- Encloses a vacuum pump's stack in 0.65 litre of oil and sheds its heat to air rising from below.
- Datum: housing face and shaft axis; positions are (side, height) in mm.
- Housing: flat face with a 2 mm O-ring round an opening 90 mm wide, from −69.5 to 82.5 high. M5 screws at (±53.5, −60) and (±53.5, 84) come from the motor side and reach 10 mm past the face.
- Stack inside: 84 mm wide and −60 to 54 high for the first 29 mm, screw heads included, then 80 mm wide and −43 to 38 high, up to 167 mm from the face. Only its oil pump's lid, within ±28 to the side and −20 to 33 high, goes further, to 169 mm; its screws, within ±26 to the side and −17 to 30 high, end 172 mm from the face.
- Sight glass, filler plug and drain plug: M20 × 1.5, 9 mm stems, O-rings 20 × 2. The glass must show levels from 32.5 to 47.5. The filler's head is 28 mm across and 11 mm high.
- Base below: up to height −81. Width limit 165 mm.
- Pressure: 0.4 bar above the room with a clogged filter; design for 0.5 bar.
- Oil 70 °C, at worst 90 °C.
- 3,000 a year.

Heat and pressure shape this part, and 3,000 a year pays for a die that casts thin fins in one piece. A380 fills them well.

- **Fins:** eleven at 14 mm pitch, with joint flange and front plate as two more. The eleven are 4 mm thick at the parting line, 10 mm below the shaft, and thin both ways for draft. The 3 mm rib along the parting line is 103 mm wide and the fins are 121 mm, so air rises past the rib through gaps 9 mm deep on each side. A rib as wide as the fins would shut every gap there, and turn the air out with 105 of the fins' 175 mm of height still above it. At 103 mm the rib still carries the pad behind the sight glass, which reaches 51 mm to the side. The die's halves meet in the gaps, so the trimming tool needs teeth to clear the flash between the fins.
- **Oil room:** tapers 1° from the joint, so one long slide can form it.
- **Front wall:** 4 mm. At 0.5 bar over its 84 mm width it sees about 0.5 × 0.05 × 84² ÷ 4² = 11 MPa.
- **Joint:** 0.05 N/mm² × 94 × 156 mm is 730 N, or 183 N a screw. The flange is about 10 mm thick for the M5 threads, with pockets outside the O-ring that keep the metal near wall thickness.
- **Filler:** sits in a well between the fins, so its 11 mm head ends level with their tips.

The drain's lower edge is 6 mm above the lowest point, which is at the joint. The last oil leaves only when the motor end is lifted.

CAD program (CadQuery, mm):

```python
"""Oil case."""

from math import atan2, degrees, hypot, radians, tan
import cadquery as cq

WIDTH = 120
TOP = 95
BOTTOM = -80
CORNERS = [(y, z) for y in (-53.5, 53.5) for z in (-60, 84)]
PITCH = {4: 0.7, 5: 0.8, 6: 1, 8: 1.25, 10: 1, 12: 1.75, 20: 1.5, 48: 2}
CASE_L, CASE_FLANGE, CASE_FRONT, CASE_STOCK = 180, 10, 4, 0.6
FINS, FIN_PITCH, FIRST_FIN, FIN_T, FIN_DRAFT, PARTING = 11, 14, -25, 4, 0.55, -10
TANK_W, TANK_TOP, TANK_BOTTOM, TANK_R, TANK_WALL = 98, 86, -73, 12, 3.5
MOUTH_W, MOUTH_H, MOUTH_R, MOUTH_Z = TANK_W - 2 * TANK_WALL - 1, TANK_TOP - TANK_BOTTOM - 2 * TANK_WALL, TANK_R - 3, (TANK_TOP + TANK_BOTTOM) / 2
WELL_W, WELL_RIB_Y, WELL_RIB_TOP, RIB_T = 49, 27, 90, 3
PARTING_RIB_W = 103  # narrower than the fins, so that air rises past it between them
FILLER_X, FILLER_Z, SIGHT, DRAIN = -158, 84, (38, 40), (0, -54)
PLUG_THREAD, PLUG_TAP, PLUG_DEPTH, PLUG_SEAT_D, RING_SEAT = 20, 12.2, 14.5, 25.4, 1.5  # M20 x 1.5 with O-ring 20 x 2
FLANGE_POCKETS = [((0, 89.5), (47, 89.5), 4.5), ((47, 89.5), (47, 84.5), 3.5), ((53, 76), (53, -51), 6), ((49, -68.5), (54, -68.5), 4.5), ((0, -75), (54, -75), 3.5)]  # one side
PLUG_D = 28
PLUG_STEM = 9


def rear(x, y=0, z=0):
    """A workplane that looks toward the motor; its sketch axes are y and z."""
    return cq.Workplane("YZ", origin=(x, y, z))


def bore(start, way, d, depth):
    return cq.Solid.makeCylinder(d / 2, depth, cq.Vector(*start), cq.Vector(*way))


def core_drill(d):
    return round(d - PITCH[d] + 0.01, 1)


def rounded(width, height, radius):
    return cq.Sketch().rect(width, height).vertices().fillet(radius)


def waisted(width, top, bottom, waist, radius, draft):
    """A section that is widest on its parting line."""
    lean = tan(radians(draft))
    half = [(width / 2 - lean * (waist - bottom), bottom), (width / 2, waist), (width / 2 - lean * (top - waist), top)]
    points = half + [(-y, z) for y, z in reversed(half)]
    return cq.Sketch().polygon(points + points[:1]).vertices(">Y or <Y").fillet(radius)


def fin(thickness):
    root = (0, 0, PARTING)
    upper = cq.Workplane("XY", origin=root).rect(thickness, WIDTH + 1).extrude(TOP - PARTING, taper=FIN_DRAFT)
    lower = cq.Workplane("XY", origin=root).rect(thickness, WIDTH + 1).extrude(BOTTOM - PARTING, taper=FIN_DRAFT)
    return upper.union(lower).edges("|X and (>Z or <Z)").fillet(2.5)


def case_body():
    """The outside of the casting."""
    well_end = FIRST_FIN - (FINS - 3) * FIN_PITCH
    plate = fin(FIN_T)
    body = cq.Workplane("XY")
    for k in range(FINS):
        body = body.union(plate.translate((FIRST_FIN - k * FIN_PITCH, 0, 0)))

    # the well around the filler widens upward
    spread = 2 * 20 * tan(radians(2))
    well = (
        cq.Workplane("XY", origin=(FILLER_X, 0, TANK_TOP - 8))
        .rect(2 * FIN_PITCH, WELL_W - 1)
        .workplane(offset=20)
        .rect(2 * FIN_PITCH + spread, WELL_W - 1 + spread)
        .loft(ruled=True)
    )
    body = body.cut(well)

    body = body.union(fin(2 * CASE_FLANGE + 1))
    body = body.union(fin(2 * CASE_FRONT + 1).translate((-CASE_L, 0, 0)))

    # the tank narrows toward the front
    length = CASE_L - CASE_FLANGE
    inset = length * tan(radians(1))
    tank = (
        rear(-CASE_FLANGE + 2)
        .placeSketch(
            waisted(TANK_W, TANK_TOP, TANK_BOTTOM, PARTING, TANK_R, 0.6),
            waisted(TANK_W - 2 * inset, TANK_TOP - inset, TANK_BOTTOM + inset, PARTING, TANK_R - inset, 0.6).moved(
                cq.Location(cq.Vector(0, 0, -length))
            ),
        )
        .loft(ruled=True)
    )
    body = body.union(tank)

    parting_rib = cq.Workplane("XY", origin=(-CASE_L / 2, 0, PARTING)).box(CASE_L, PARTING_RIB_W, RIB_T)
    well_ribs = (
        cq.Workplane("XY", origin=(0, 0, TANK_TOP - 6))
        .pushPoints([((well_end - CASE_L) / 2, y) for y in (-WELL_RIB_Y, WELL_RIB_Y)])
        .rect(CASE_L + well_end, RIB_T)
        .extrude(WELL_RIB_TOP - TANK_TOP + 6, taper=2)
    )
    filler_boss = cq.Workplane("XY", origin=(FILLER_X, 0, FILLER_Z - 2)).circle(PLUG_D / 2 + 2).extrude(2, taper=5)
    # pad behind the sight glass
    sight_pad = (
        cq.Workplane("XY", origin=(-CASE_L + 8, SIGHT[0], PARTING))
        .rect(14, 26)
        .extrude(SIGHT[1] + 13 - PARTING, taper=0.6)
    )
    body = body.union(parting_rib).union(well_ribs).union(filler_boss).union(sight_pad)

    return body.intersect(cq.Workplane("XY", origin=(-CASE_L / 2, 0, 0)).box(CASE_L, 2 * WIDTH, 4 * TOP))


def case_room():
    """The oil room, with bosses for the three M20 threads"""
    inner = CASE_FRONT - CASE_L
    room = (
        rear(CASE_STOCK, 0, MOUTH_Z)
        .placeSketch(rounded(MOUTH_W, MOUTH_H, MOUTH_R))
        .extrude(inner - CASE_STOCK, taper=1)
    )
    plug_bosses = rear(inner).pushPoints([SIGHT, DRAIN]).circle(15).extrude(PLUG_STEM - CASE_FRONT, taper=10)
    filler_boss = (
        rear(inner, 0, FILLER_Z - 2)
        .placeSketch(rounded(30, 13, 3))
        .extrude(FILLER_X + 14 - inner, taper=1.5)
    )
    return room.cut(plug_bosses).cut(filler_boss)


def flange_pockets():
    """They keep the joint flange to the wall's thickness"""
    depth = 6.5
    shrink = 2 * depth * tan(radians(4))
    pockets = cq.Workplane("YZ")
    for (y0, z0), (y1, z1), width in FLANGE_POCKETS:
        if y0 == 0:  # one slot across the middle
            y0 = -y1
        length = hypot(y1 - y0, z1 - z0) + width
        angle = degrees(atan2(z1 - z0, y1 - y0))
        middle = (y0 + y1) / 2
        for y in {middle, -middle}:
            slot = (
                rear(CASE_STOCK, y, (z0 + z1) / 2)
                .slot2D(length, width, angle)
                .workplane(offset=-depth)
                .slot2D(length - shrink, width - shrink, angle)
                .loft(ruled=True)
            )
            pockets = pockets.union(slot)
    return pockets


case = case_body().cut(case_room()).cut(flange_pockets())
case = case.cut(rear(0).pushPoints(CORNERS).circle(5 / 2).extrude(-CASE_FLANGE - 2))
for start, way in (((-CASE_L, *SIGHT), (1, 0, 0)), ((-CASE_L, *DRAIN), (1, 0, 0)), ((FILLER_X, 0, FILLER_Z), (0, 0, -1))):
    case = case.cut(bore(start, way, PLUG_SEAT_D, RING_SEAT))
    case = case.cut(bore(start, way, PLUG_THREAD, PLUG_TAP))
    case = case.cut(bore(start, way, core_drill(PLUG_THREAD), PLUG_DEPTH))

result = case
```
